Shelf for the wide bay of a sideboard. Distances run from the cabinet's front, in mm.

- It spans two walls 1,046 apart.
- A cleat on each wall carries it: 14 thick and 290 long, level on top, centred 210 back on the left wall and 230 back on the right.
- The back panel's inner face is at 394. Open doors reach in to 41.
- A serving dish 300 deep must lie flat on it.
- It holds 15 kg, possibly all in the middle, and may sag 5 at most.
- It must lift off its cleats without tools, but not slide forward when a dish is dragged off.
- Heated homes, with seasonal swelling.
- 300 a year.

Sag decides the thickness. With 147 N in the middle, an 18 mm board 342 mm deep sags PL³/48EI = 2.1 mm at 10 GPa, which leaves room for creep to double it. It is edge-glued acacia with the grain along the span.

The front edge stands 50 mm back, 9 mm behind the open doors. The rear edge stops 2 mm short of the back, and each end clears its wall by 1 mm.

Pockets routed 5 mm deep under the ends drop over the cleats. They stop short of the front edge, so they stay out of sight, and 13 mm of wood remains above them. Each is 294 mm long, for 2 mm of play at either end of the cleat. Each also reaches 6 mm past the cleat's inner face, so its 7.5 mm cutter corners do not foul the cleat. The top front edge is eased to 2 mm.

CAD program (CadQuery, mm):

```python
"""Wide shelf, top up. The solid's y = 0 is the shelf's front edge, 50 behind the cabinet's front."""

import cadquery as cq

PLAY = 0.5
LENGTH = 1600
DEPTH = 400
BOARD = 16
INNER_L = LENGTH - 2 * BOARD
SHELF_Y = 50
EASE_R = 2
BACK_T = 6
BACK_Y = DEPTH - BACK_T
SHELF_T = 18  # one shelf in each bay
HOUSING_W, HOUSING_DEPTH, HOUSING_R = 26, 5, 7.5  # stopped housings drop over the cleats, so that a shelf can't slide
CLEAT_L = 290
CLEAT_T = 14
CLEAT_Y, CLEAT_STAGGER = 210, 20  # the divider's two cleats are staggered
GAP = 2
DOOR_W = (INNER_L - 4 * GAP) / 3
DIVIDER_X = DOOR_W / 2 + GAP  # its left face, which carries the middle door
BAYS = [(-INNER_L / 2, DIVIDER_X), (DIVIDER_X + BOARD, INNER_L / 2)]
FROM_FRONT = (True, False, False)


def row(pitch, count):
    return [(i - (count - 1) / 2) * pitch for i in range(count)]


def cleat_y(wall):
    return CLEAT_Y + CLEAT_STAGGER * (wall == DIVIDER_X)


def housings(left, right):
    return (
        cq.Sketch()
        .push([(x, cleat_y(wall) - SHELF_Y) for x, wall in zip(row(right - left - CLEAT_T, 2), (left, right))])
        .rect(HOUSING_W, CLEAT_L + 2 * GAP)
        .reset()
        .vertices()
        .fillet(HOUSING_R)
        .reset()
    )


def shelf(left, right):
    board = (
        cq.Workplane("XY")
        .box(right - left - 4 * PLAY, BACK_Y - SHELF_Y - GAP, SHELF_T, centered=FROM_FRONT)
        .faces("<Y")
        .edges(">Z")
        .fillet(EASE_R)
    )
    return board.cut(cq.Workplane("XY").placeSketch(housings(left, right)).extrude(HOUSING_DEPTH))


result = shelf(*BAYS[0])
```
